It carries a steered, undriven cart wheel on an upright plate. Datum: the upright's outer face; distances run outward along the axle.

- The upright is 25 mm thick, with a 40 mm bore for this part, and can be welded.
- Two taper roller bearings, 35 × 62 × 18 mm: the inner cone's back is at 11 mm, and the outer cone lies from 55 to 73 mm. A loose spacer sets their float.
- The cones stand still. They must slide on by hand and be clamped from the open end, since fitting force through the rollers would mark them.
- A 45 mm shaft seal runs from 2 to 9 mm.
- Worst load, in a sideways skid: 6.4 kN up and 3.2 kN across, at the tyre's foot, 56 mm out and 130 mm below the axis.
- Wet, dusty floors. 80 a year.

Bending in a skid sets the material. At the shoulder behind the inner cone the moment is 3.2 × 130 + 6.4 × 45 = 704 N m, and a 35 mm section sees 167 MPa. S355 gives a factor of two there and still welds well, which a harder shaft steel would not. That factor is against yield only: in a sharp corner at this shoulder, repeated skids could start a crack. The corner therefore has a radius of 0.8 mm, which clears the cone's own 1 mm.

The axle is turned in three steps. A 39.7 mm root passes through the upright and stands 8 mm out behind, where there is room for the weld; in front, the seal begins only 2 mm from the upright. An 11 mm long collar of 45 mm carries the seal, and its end is the shoulder for the inner cone. The bearing seat is ground 0.02 mm under 35 mm, so the cones slide on.

The seat ends 1 mm inside the outer cone. A bolt and washer in the M10 thread therefore clamp cones and spacer, not the axle's end. The thread is 22 mm deep and stays far from the loaded shoulder.

CAD program (build123d, mm):

```python
"""Stub axle. It ends inside the outer cone, so that the end bolt clamps cones and spacer against its shoulder.
z runs outward along the axle; the upright's outer face lies at z = -50."""

from build123d import *

LEAD_IN = 0.5
UPRIGHT_T = 25
X, Y, Z = Vector(1, 0, 0), Vector(0, 1, 0), Vector(0, 0, 1)
DOWN = (Align.CENTER, Align.CENTER, Align.MAX)
CUT, SHARP = Mode.SUBTRACT, "sharp"


def at(x=0, y=0, z=0, out=Z):
    """A place whose own z points along out."""
    return Plane((x, y, z), Y if abs(out.X) > 0.9 else X, out).location


def section(*corners, edge=LEAD_IN):
    """Half the section of a round piece from its corners (diameter, z); the outside corners are chamfered, unless they are marked SHARP."""
    points = [Vector(d / 2, z) for d, z, *_ in corners]
    sense = sum(a.cross(b).Z for a, b in zip(points, points[1:] + points[:1]))
    outline = []
    for a, b, c, corner in zip(points[-1:] + points, points, points[1:] + points[:1], corners):
        back, ahead = (a - b).normalized(), (c - b).normalized()
        broken = edge and SHARP not in corner and b.X > 0 and ahead.cross(back).Z * sense > 0 and abs(ahead.dot(back)) < 0.3 and min((a - b).length, (c - b).length) > 1.5 * edge
        size = min(edge, 0.4 * (a - b).length, 0.4 * (c - b).length)
        outline += [b + back * size, b + ahead * size] if broken else [b]
    with BuildSketch(Plane.XZ) as half:
        Polygon(*(outline if sense > 0 else outline[::-1]), align=None)
    return half.sketch


def holes(places, diameter, depth):
    """Holes that sink from their places. Threads are drawn at their major diameter."""
    with Locations(*places):
        Cylinder(diameter / 2, depth, align=DOWN, mode=CUT)


UPRIGHT_FACE = -50
WHEEL_BEARING, WHEEL_BEARING_Z, HUB_SEAL, AXLE_STUB = (35, 62, 18), (-39, 5), (45, 62, 7), 40  # two 32007 back to back
CONE_PLAY = 0.02
SHOULDER_R = 0.8  # against cracks from skids; it clears the cone's own corner of 1

(inner, outer), seat, root = WHEEL_BEARING_Z, WHEEL_BEARING[0] - CONE_PLAY, UPRIGHT_FACE - UPRIGHT_T - 8
end = outer + WHEEL_BEARING[2] - 1
with BuildPart() as axle:
    revolve(section((0, root), (AXLE_STUB - 0.3, root), (AXLE_STUB - 0.3, UPRIGHT_FACE), (HUB_SEAL[0], UPRIGHT_FACE), (HUB_SEAL[0], inner), (seat, inner), (seat, end), (0, end)), Axis.Z)
    fillet(axle.edges().filter_by(GeomType.CIRCLE).sort_by_distance((seat / 2, 0, inner))[0], SHOULDER_R)
    holes([at(z=end)], 10, 22)

result = axle.part
```
